Two inductive switches tell a gripper's control whether the jaws are closed or open, and each needs a target that travels with its jaw; 3,000 targets a year, the same piece for both signals. The target sits in a groove in the jaw's underside, 12.1 mm wide and 3.3 deep, open at the jaw's outer end and closed 14.5 mm further in with 2.2 mm corners; its roof meets the walls in a 0.5 mm radius. An M2.5 set screw presses on it from one side, 2.2 mm from the jaw's end and 2 mm above the underside. The flush M5 switch has a range of 0.8 mm; its face lies 0.37 mm below the jaw's underside and its centre 3 mm inside the jaw's end when closed, 7 mm when open, and the switching point should be adjustable.

One piece can give both signals if half of it is target and half is not, and it is simply turned round in the second jaw. The cam is a block of 13 × 11.6 × 3.2 mm.

Resting on the groove's roof, its target half passes 0.47 mm from the switch, inside the 0.8 mm range. The other half is relieved by 2 mm and passes at 2.47 mm, well outside it. With the cam flush, the edge between the halves crosses the switch's centre after 3.5 mm of the 4 mm stroke. Sliding the cam outward moves that point earlier.

The relief is 8.4 mm wide and leaves a 1.6 mm rail on each side, so the set screw finds a full-height face whichever way round the cam lies. Chamfered corners clear the groove's rounded end. The 0.5 mm chamfer round the back clears the 0.5 mm radius under the groove's roof; a chamfer of 0.3 mm would overlap it by 0.04 mm with the cam on the roof and against the wall. The set screw's 1.5 mm flat point still lands wholly on the side face: it reaches 2.75 mm above the jaw's underside, the face 2.8 mm.

S235 is magnetic, as the switch's range supposes, and mills easily from flat bar. The cam is tumbled and blackened.

The model, in FreeCAD:

```python
"""Switch cam."""

import FreeCAD as App
import Part
from FreeCAD import Vector

CAM_EDGE = 0.5
CAM_W, CAM_H, CAM_CORNER = 11.6, 3.2, 1.2
CAM_L, CAM_RELIEF_W, CAM_RELIEF_H, CAM_RELIEF_R = 13, 8.4, 2, 1.6

x, y = CAM_L / 2, CAM_W / 2
outline = Part.makePolygon([
    Vector(-x + CAM_CORNER, -y, 0),
    Vector(x - CAM_CORNER, -y, 0),
    Vector(x, -y + CAM_CORNER, 0),
    Vector(x, y - CAM_CORNER, 0),
    Vector(x - CAM_CORNER, y, 0),
    Vector(-x + CAM_CORNER, y, 0),
    Vector(-x, y - CAM_CORNER, 0),
    Vector(-x, -y + CAM_CORNER, 0),
    Vector(-x + CAM_CORNER, -y, 0),
])
cam = Part.Face(outline).extrude(Vector(0, 0, CAM_H))

# The back's edges clear the root of the jaw's groove
back_edges = [e for e in cam.Edges if abs(e.CenterOfMass.z - CAM_H) < 1e-6]
cam = cam.makeChamfer(CAM_EDGE, back_edges)

# The relief lies out of the switch's range; its rails take the set screw
relief = Part.makeBox(CAM_L, CAM_RELIEF_W, CAM_RELIEF_H, Vector(-CAM_L, -CAM_RELIEF_W / 2, 0))
upright_edges = [e for e in relief.Edges if abs(e.CenterOfMass.z - CAM_RELIEF_H / 2) < 1e-6]
relief = relief.makeFillet(CAM_RELIEF_R, upright_edges)
cam = cam.cut(relief)

result = cam
Part.show(result)
```
